A worm gearbox rides on a crawler's axle, which has its own bearings. Your part only stops the gearbox from turning with the axle, and must not force it out of line. Torque is 0.9 N m rated and 2 N m peak, both ways.

The axle is the x axis, y runs along the car and z is up. The gearbox's side face is at x 11, with M3 threads at y 24, z ±9. The motor can, 24.4 mm across, runs along y from y 31, centred at x 0, z 3.8. The floor's top is at z −14. A rubber bush stands on it at x 15.4, y 52, held down by a 12 mm washer and a shoulder screw: 12 mm across, with a 6 mm neck and a groove 1.5 mm wide centred at z −12. The side wall begins at x 22.

The inside of the body is dry. Two per car, 400 a year.

The bush is 52 mm from the axle, so peak torque puts 2 / 0.052 = 38 N on it. That is little enough for 1.5 mm sheet, which also fits the bush's groove. I use 304, laser cut and folded once.

An upright web takes the two gearbox screws. It runs on under the motor can as a low rib, whose upper edge at z −2.5 clears the can by 0.5 mm, and folds outward into the foot. The slot leaves 6 mm of the foot's width, but the load has hardly any lever there. The foot is weakest beside the end of the bend, where it is 7.6 mm wide. With 8 mm of lever to the bush, peak load bends it with about 110 MPa, roughly half of yield.

The foot ends in a tab 12.4 mm wide with a slot of 7.2 x 6.4 mm. Round a 6 mm neck, the slot lets the foot shift a little, so the axle's bearings alone decide where the gearbox sits. Each rubber lip bears on 76 mm², or 0.5 MPa at peak. A relief cut frees the web at the start of the bend.

The model, in CadQuery:

```python
"""Motor mount. The axle is the X axis."""

import math
import cadquery as cq

CLEAR = {2: 2.2, 3: 3.4, 4: 4.5, 5: 5.5}
WHEEL_D = 100
AXLE_Z = WHEEL_D / 2
BELLY_Z = 28
RAIL_T = 8
GEARBOX_W = 22
GEARBOX_HOLES = [(y, z) for y in (-9, 24) for z in (-9, 9)]  # JGY-370 pattern, 33 x 18
MOUNT_HOLES, MOUNT_EAR, MOUNT_RIB_Z = GEARBOX_HOLES[2:], 4, -2.5
MOUNT_FOLD, MOUNT_RELIEF, MOUNT_SCREW, MOUNT_SLOT, MOUNT_TAB = (30, 44), 1.5, (15.4, 52), (7.2, 6.4), (12.4, 58.5)
BUSH_H = 4
SHEET_T, BEND_R = 1.5, 1.5
RAIL_Z = BELLY_Z + RAIL_T
FOOT_Z = RAIL_Z - AXLE_Z + (BUSH_H - SHEET_T) / 2  # the underside of the mount's foot, from the axle
FOLD_AT = (GEARBOX_W / 2 + SHEET_T + BEND_R, FOOT_Z + SHEET_T + BEND_R)  # x and z of its bend's axis


def mount_web():
    """Seen along the axle, which is the origin; the rib passes under the motor's can."""
    (y, low), (_, high), (start, end), fold = *MOUNT_HOLES, MOUNT_FOLD, FOLD_AT[1]
    relief = [(start - MOUNT_RELIEF, low - MOUNT_EAR), (start - MOUNT_RELIEF, fold + MOUNT_RELIEF / 2), (start, fold + MOUNT_RELIEF / 2), (start, fold)]
    return (
        cq.Workplane("YZ", origin=(GEARBOX_W / 2, 0, 0))
        .polyline([(y - MOUNT_EAR, low - MOUNT_EAR), *relief, (end, fold), (end, MOUNT_RIB_Z), (start, MOUNT_RIB_Z), (start, high + MOUNT_EAR),
                   (y - MOUNT_EAR, high + MOUNT_EAR)])
        .close()
        .extrude(SHEET_T)
        .edges("|X")
        .filter(lambda e: e.Center().y < y or e.Center().z > fold + MOUNT_RELIEF)
        .fillet(BEND_R)
        .pushPoints(MOUNT_HOLES)
        .circle(CLEAR[3] / 2)
        .cutBlind(SHEET_T)
    )


def mount_foot():
    """Seen from above: a strip beside the bend, and the tab with the slot."""
    (start, end), (width, tip), x = MOUNT_FOLD, MOUNT_TAB, MOUNT_SCREW[0]
    return (
        cq.Workplane("XY", origin=(0, 0, FOOT_Z))
        .polyline([(FOLD_AT[0], start), (x + width / 2, start), (x + width / 2, tip), (x - width / 2, tip), (x - width / 2, end + MOUNT_RELIEF),
                   (FOLD_AT[0], end + MOUNT_RELIEF)])
        .close()
        .extrude(SHEET_T)
        .edges("|Z")
        .edges(">Y")
        .fillet(BEND_R)
        .pushPoints([MOUNT_SCREW])
        .slot2D(*MOUNT_SLOT, angle=90)
        .cutBlind(SHEET_T)
    )


def mount_bend():
    """The quarter turn between the web and the foot."""
    (x, z), outer, mid = FOLD_AT, BEND_R + SHEET_T, math.sqrt(0.5)
    return (
        cq.Workplane("XZ", origin=(0, MOUNT_FOLD[0], 0))
        .moveTo(x - outer, z)
        .threePointArc((x - outer * mid, z - outer * mid), (x, z - outer))
        .lineTo(x, z - BEND_R)
        .threePointArc((x - BEND_R * mid, z - BEND_R * mid), (x - BEND_R, z))
        .close()
        .extrude(MOUNT_FOLD[0] - MOUNT_FOLD[1])
    )


result = mount_bend().union(mount_web()).union(mount_foot())
```
